Between a ball bushing and a soft end-stop bumper in a 12 mm cylinder seat there is a 3.9 mm space, and this piece fills it and passes the stop's blow, estimated at 300 N, to the bushing. Taking the bushing's face as datum, only its steel rim from 9.6 to 11.6 mm diameter may be loaded; the bumper, a 9 mm disc with three lugs 2 mm wide that reach out to 11.8 mm diameter, lies at 3.9 mm, and a 2 mm air passage enters through the seat's wall, centred at 2.9 mm. Air from it must reach the bumper's edge, and a moving 6 mm rod runs through the middle. The cylinder uses two, so 20,000 a year.

The piece must be wide at the bushing and narrow at the air passage, so it is a flange on a hub. The 11.8 mm flange, 1.5 mm thick, covers the bushing's steel rim. On about 32 mm² of contact, 300 N is 9 MPa, which acetal takes.

The 10.6 mm hub leaves a ring channel 0.7 mm wide in the seat. Air from the passage spreads round it and flows on toward the bumper. A hub as wide as the flange would leave the air a gap of only 0.1 mm. The 6.8 mm bore stays clear of the rod, which the bushing guides.

Moulding suits 20,000 a year. The hub has 1 degree of draft and a 0.3 mm fillet at the flange, and the mould parts under the flange. A flat 0.6 mm deep on the flange's edge takes the gate, so its stub can't scrape the seat.

The model, in FreeCAD:

```python
"""Bumper holder. z runs from the bumper, at 0, up to the ball bushing's face, at 3.9. The flange lies on the bushing's steel rim, all but a sliver at the gate's flat. The air passes round the hub, and down between the bumper's lugs."""

import math

import FreeCAD as App
import Part
from FreeCAD import Vector

EDGE_BREAK = 0.2
SEAT_D = 12  # H7, for the 6 x 12 x 19 ball bushing
MOULDED_PLAY = 0.2
GATE_FLAT = 0.6  # keeps the gate's stub off the seat
HOLDER_L = 3.9
HOLDER_BORE = 6.8
HOLDER_FLANGE = 1.5
HOLDER_HUB_D = 10.6
HOLDER_DRAFT = 1
HOLDER_FILLET = 0.3


def rims(part, d):
    """The circular edges of that diameter."""
    return [e for e in part.Edges if isinstance(e.Curve, Part.Circle) and abs(2 * e.Curve.Radius - d) < 1e-4]


d, hub = SEAT_D - MOULDED_PLAY, HOLDER_L - HOLDER_FLANGE
foot_r = HOLDER_HUB_D / 2 - hub * math.tan(math.radians(HOLDER_DRAFT))
holder = Part.makeCone(foot_r, HOLDER_HUB_D / 2, hub)
holder = holder.fuse(Part.makeCylinder(d / 2, HOLDER_FLANGE, Vector(0, 0, hub))).removeSplitter()
holder = holder.makeFillet(HOLDER_FILLET, rims(holder, HOLDER_HUB_D))
holder = holder.cut(Part.makeCylinder(HOLDER_BORE / 2, HOLDER_L + 2, Vector(0, 0, -1)))
holder = holder.makeChamfer(EDGE_BREAK, [min(rims(holder, HOLDER_BORE), key=lambda e: e.CenterOfMass.z)])
holder = holder.cut(Part.makeBox(d, 2 * d, HOLDER_L + 2, Vector(d / 2 - GATE_FLAT, -d, -1)))

result = holder
Part.show(result)
```
